- One of two upright side plates that hold a small tilting camera in a quadcopter's nose.
- Datum: craft centre and ground; y to the rear, z up, in mm.
- Lower plate: top face at z = 5, 2 thick, slots 4.1 x 2.1 centred at y = -67.5 and -53.
- Upper plate: underside at z = 38, 2 thick, same slots at y = -67.5 and -38. Posts 33 long hold the two plates apart, and screws pull them together.
- Camera pivot: an M2 screw at y = -65, z = 20.3. It also clamps the chosen tilt.
- Owners may fit other cameras with different screw positions.
- A post ends at y = -70.5, just ahead of the plate.
- The camera weighs about 8 g; crashes are frequent.
- 4,000 a year. The maker has no means of cutting fibre laminates.

The slots fix the thickness at 2 mm. I use 7075-T6 sheet, routed, because it resists a lasting bend in a crash.

Two tabs at each end, 4 mm long, key the plate into its neighbours, so it needs no screws of its own. The shoulders stand 33.1 mm apart, 0.05 mm past each end of the posts. Tightening the posts' screws therefore pinches the plate and takes out the rattle. The tabs end flush with the outer faces. Round 1.6 mm reliefs beside each tab let the shoulders seat fully, since a cutter would leave a radius there.

The front edge is at y = -70.3, 0.2 mm clear of the post. The lower rear corner is cut away. A 2.2 mm hole takes the pivot screw, and two curved slots of the same width, above and below it, take other cameras.

CAD program (FreeCAD, mm):

```python
"""Camera plate. Drawn flat: its x is the craft's y, its y the craft's z."""

import FreeCAD as App
import Part
from FreeCAD import Vector

PLATE_T = 2
Z_NOSE = 3  # underside of the lower plate, above the ground
Z_ARM = Z_NOSE + PLATE_T
NOSE_POST = 33
Z_TOP = Z_ARM + NOSE_POST
M2_CLEAR = 2.2
TAB_L = 4
RELIEF_D = 1.6
CHEEK_PINCH = 0.05  # each shoulder stands past the standoffs' ends, so the top plate clamps the camera plates
TOP_TABS, FOOT_TABS = (-67.5, -38), (-67.5, -53)
CHEEK_FRONT, CHEEK_BACK, CHEEK_FOOT, CHEEK_TOP = -70.3, -33.5, Z_ARM - CHEEK_PINCH, Z_TOP + CHEEK_PINCH
CHEEK_REAR = [(-48, CHEEK_FOOT, 0), (-44, 18, 3), (-36, 19, 3), (CHEEK_BACK, 29, 4)]
CHEEK_SLOTS = [((-67.3, 24.2), (-62.5, 25), (-57.5, 22.5)), ((-67.3, 16.5), (-65, 15.9), (-62, 16.5))]
PIVOT_Y = -65
PIVOT_Z = 20.3
SIDES = (-1, 1)


def rounded(corners):
    """Plate of a polygon whose corners (x, y, radius) are filleted."""
    points = [Vector(x, y, 0) for x, y, radius in corners]
    solid = Part.Face(Part.makePolygon(points + points[:1])).extrude(Vector(0, 0, PLATE_T))
    for x, y, radius in corners:
        if radius:
            middle = Vector(x, y, PLATE_T / 2)
            edges = [e for e in solid.Edges if (e.CenterOfMass - middle).Length < 1e-3]
            solid = solid.makeFillet(radius, edges)
    return solid


def arc_slot(points, width):
    """Cutter for a round-ended slot along the arc through three points."""
    start, middle, end = [Vector(x, y, 0) for x, y in points]
    centre = Part.Circle(start, middle, end).Center

    def beside(point, distance):
        return point + (point - centre).normalize() * distance

    def tip(point):
        along = (point - centre).cross(Vector(0, 0, 1)).normalize()
        if along.dot(point - middle) < 0:
            along = along * -1
        return point + along * (width / 2)

    r = width / 2
    arcs = [
        Part.Arc(beside(start, r), beside(middle, r), beside(end, r)),
        Part.Arc(beside(end, r), tip(end), beside(end, -r)),
        Part.Arc(beside(end, -r), beside(middle, -r), beside(start, -r)),
        Part.Arc(beside(start, -r), tip(start), beside(start, r)),
    ]
    return Part.Face(Part.Wire([arc.toShape() for arc in arcs])).extrude(Vector(0, 0, PLATE_T))


tabs = [(y, CHEEK_TOP, 1) for y in TOP_TABS] + [(y, CHEEK_FOOT, -1) for y in FOOT_TABS]
tab_h = PLATE_T - CHEEK_PINCH
plate = rounded([(CHEEK_FRONT, CHEEK_FOOT, 0)] + CHEEK_REAR + [(CHEEK_BACK, CHEEK_TOP, 0), (CHEEK_FRONT, CHEEK_TOP, 0)])

# The reliefs are cut before the tabs go on: each one ends where a tab's side begins
for y, z, way in tabs:
    for side in SIDES:
        plate = plate.cut(Part.makeCylinder(RELIEF_D / 2, PLATE_T, Vector(y + side * (TAB_L + RELIEF_D) / 2, z, 0)))
for points in CHEEK_SLOTS:
    plate = plate.cut(arc_slot(points, M2_CLEAR))
plate = plate.cut(Part.makeCylinder(M2_CLEAR / 2, PLATE_T, Vector(PIVOT_Y, PIVOT_Z, 0)))

plate = plate.multiFuse(
    [Part.makeBox(TAB_L, tab_h, PLATE_T, Vector(y - TAB_L / 2, min(z, z + way * tab_h), 0)) for y, z, way in tabs]
).removeSplitter()

result = plate
Part.show(result)
```
